Background: a sleeved cable bundle, 48 across, leaves a robot's turret and climbs to its moving arm. It needs one firm hold at the point where the bending begins.

1. The turret offers an upright pad, 40 high and 56 wide, with two M6 threads 32 apart on a level line. Their midpoint is the datum.
2. A bought two-part clamp, 30 × 78 and 62 high, holds the bundle. Its seat must be level and face up, 42 above the datum, with its centre 84 out from the pad.
3. Seen from above, the bundle passes at 35° clockwise from the straight-out direction.
4. Two M6 screws, 64 apart across the bundle, hold the clamp. They go in from above, and nobody can hold a nut below.
5. The bundle pulls with up to 200 N.

An upright pad and a level seat make a right angle, so a single bend does the job. The bracket is laser-cut from 6 mm S235, bent once with an inside radius of 6, and tumbled.

The clamp's 35° turn sets the size of the seat. Turned that way, its corners reach 41 mm to each side and 35 mm beyond its centre. The leg is therefore 84 wide and 125 long, so the whole clamp is supported.

The clamp's screws go into threads cut straight through the leg, since a nut couldn't be held. Six millimetres give M6 a full six turns. That thickness is also strong enough: 200 N at 84 mm bends the leg with 16,800 / 504 = 33 MPa, and S235 yields at 235 MPa. The foot has two 6.6 mm holes for the pad's screws.

The part in CadQuery (millimetres):

```python
"""Cable apron. Its origin is the datum on the pad's face; x points up, and z straight out from the pad."""

import cadquery as cq

BRACKET_T, BRACKET_HEEL, FOOT_SPOTS = 6, 16, [(0, -16), (0, 16)]
CLEAR = 6.6  # M6
ARM_SLEEVE = 48
foot, height, width = 42, 125, 84

# Bent sheet, as wide to one side of y = 0 as to the other
bracket = (
    cq.Workplane("XZ")
    .polyline([
        (-BRACKET_HEEL, 0),
        (foot, 0),
        (foot, height),
        (foot - BRACKET_T, height),
        (foot - BRACKET_T, BRACKET_T),
        (-BRACKET_HEEL, BRACKET_T),
    ])
    .close()
    .extrude(width / 2, both=True)
)
bracket = bracket.edges(cq.selectors.NearestToPointSelector((foot - BRACKET_T, 0, BRACKET_T))).fillet(BRACKET_T)
bracket = bracket.edges(cq.selectors.NearestToPointSelector((foot, 0, 0))).fillet(2 * BRACKET_T)

# Foot screws
bracket = bracket.cut(
    cq.Workplane("XY").pushPoints(FOOT_SPOTS).circle(CLEAR / 2).extrude(BRACKET_T)
)

# M6 clamp screws, tapped through the upright leg
bracket = bracket.cut(
    cq.Workplane("YZ", origin=(foot, 0, 84))
    .polarArray(ARM_SLEEVE / 2 + 8, -35, 360, 2)
    .circle(6 / 2)
    .extrude(-BRACKET_T)
)

result = bracket
```
